Close the long top slot of a linear axis while its carriage runs through. Datum: the middle of the beam's top, x toward the idler end.

The slot is 30 mm wide. Beside it lie magnetic tapes, from y ±15 to ±20, which must hold the cover down. At x ±492.5 the end blocks each have four M6 screws on 50 × 20 mm; the end covers start at x ±530. It should be possible to pull the cover flat at the idler end when fitting it.

The carriage lifts the cover through a tunnel 40 mm wide with its roof at z 6.5. Ramps raise its underside by 5.6 mm over a length of 112 mm, with arcs of 70 mm radius and slopes of 15°. Draw it with the carriage at x −75. This hump runs along at 2 m/s for the product's life. Dust, no washdown; 300 a year.

The cover has to be magnetic, rustproof and springy at once. Hard-rolled 301 stainless is all three. It is laser cut and stays flat when free; the hump is only where the carriage springs it.

Thickness is 0.3 mm. On a 70 mm radius the surface is strained by 0.15 / 70, which gives about 410 MPa at 190 GPa, well under the yield of the hard strip. Each pass of the carriage repeats it, so fatigue needs a running test.

A width of 38 mm puts 4 mm on each tape and leaves 1 mm on each side in the tunnel. The length as fitted, with the hump in it, is 1,059 mm, 0.5 mm short of the covers' plane at each end. Each slope of the hump is 39.86 mm long over a run of 39.33 mm, so the two take up 1.05 mm. The flat blank is therefore cut 1,060.05 mm long, with 986.05 mm between the middles of its two hole patterns, where the fitted strip has 985 mm.

At the drive end the four holes are round, 6.6 mm. At the idler end they are slots with 3 mm of adjustment, so the strip can be pulled flat before it is clamped.

CAD program (build123d, mm):

```python
"""Cover strip. A flat spring strip, drawn as the carriage lifts it. Origin: the middle of its underside."""

import math
from build123d import *

PROFILE_L, BLOCK_L, COVER_T = 910, 75, 5
LENGTH = PROFILE_L + 2 * (BLOCK_L + COVER_T)
MID_X = LENGTH / 2
DRIVE_X = COVER_T + BLOCK_L / 2
CENTRES = LENGTH - 2 * DRIVE_X  # from pulley to pulley
CLEAR = {3: 3.4, 4: 4.5, 5: 5.5, 6: 6.6}
TOP_SCREWS = (50, 20)  # pitch along and across
CARRIAGE_X = 460
STRIP_W, STRIP_L = 38, LENGTH - 2 * COVER_T - 1
STRIP_T = 0.3
LIFT, CROWN_L, CLIMB_R, CLIMB_ANGLE = 5.6, 112, 70, 15  # it rises so far, for so long, in two arcs with a straight between them
ARC_RUN, ARC_RISE = CLIMB_R * math.sin(math.radians(CLIMB_ANGLE)), CLIMB_R * (1 - math.cos(math.radians(CLIMB_ANGLE)))
CLIMB = 2 * ARC_RUN + (LIFT - 2 * ARC_RISE) / math.tan(math.radians(CLIMB_ANGLE))
STRIP_SLOT = 3  # adjustment at the idler end
SIDES = (-1, 1)


def grid(pitch_x, pitch_y, count_x=2, count_y=2):
    """The points of a centred pattern."""
    return [((i - (count_x - 1) / 2) * pitch_x, (j - (count_y - 1) / 2) * pitch_y) for i in range(count_x) for j in range(count_y)]


middle, lean = CARRIAGE_X - MID_X, math.radians(CLIMB_ANGLE)
with BuildPart() as strip:
    with BuildSketch(Plane.XZ):
        with BuildLine():
            for s in SIDES:
                crown, foot, end = middle + s * CROWN_L / 2, middle + s * (CROWN_L / 2 + CLIMB), s * STRIP_L / 2
                for h in (0, STRIP_T):  # its underside, and its top
                    upper = (crown + s * (ARC_RUN + h * math.sin(lean)), LIFT - ARC_RISE + h * math.cos(lean))
                    lower = (foot - s * (ARC_RUN - h * math.sin(lean)), ARC_RISE + h * math.cos(lean))
                    Line((middle, LIFT + h), (crown, LIFT + h))
                    TangentArc((crown, LIFT + h), upper, tangent=(s, 0))
                    Line(upper, lower)
                    TangentArc((foot, h), lower, tangent=(-s, 0))
                    Line((foot, h), (end, h))
                Line((end, 0), (end, STRIP_T))
        make_face()
    extrude(amount=STRIP_W / 2, both=True)
    with BuildSketch():
        with Locations(*[(x - CENTRES / 2, y) for x, y in grid(*TOP_SCREWS)]):
            Circle(CLEAR[6] / 2)
        with Locations(*[(x + CENTRES / 2, y) for x, y in grid(*TOP_SCREWS)]):
            SlotCenterToCenter(STRIP_SLOT, CLEAR[6])
    extrude(amount=STRIP_T, mode=Mode.SUBTRACT)

result = strip.part
```
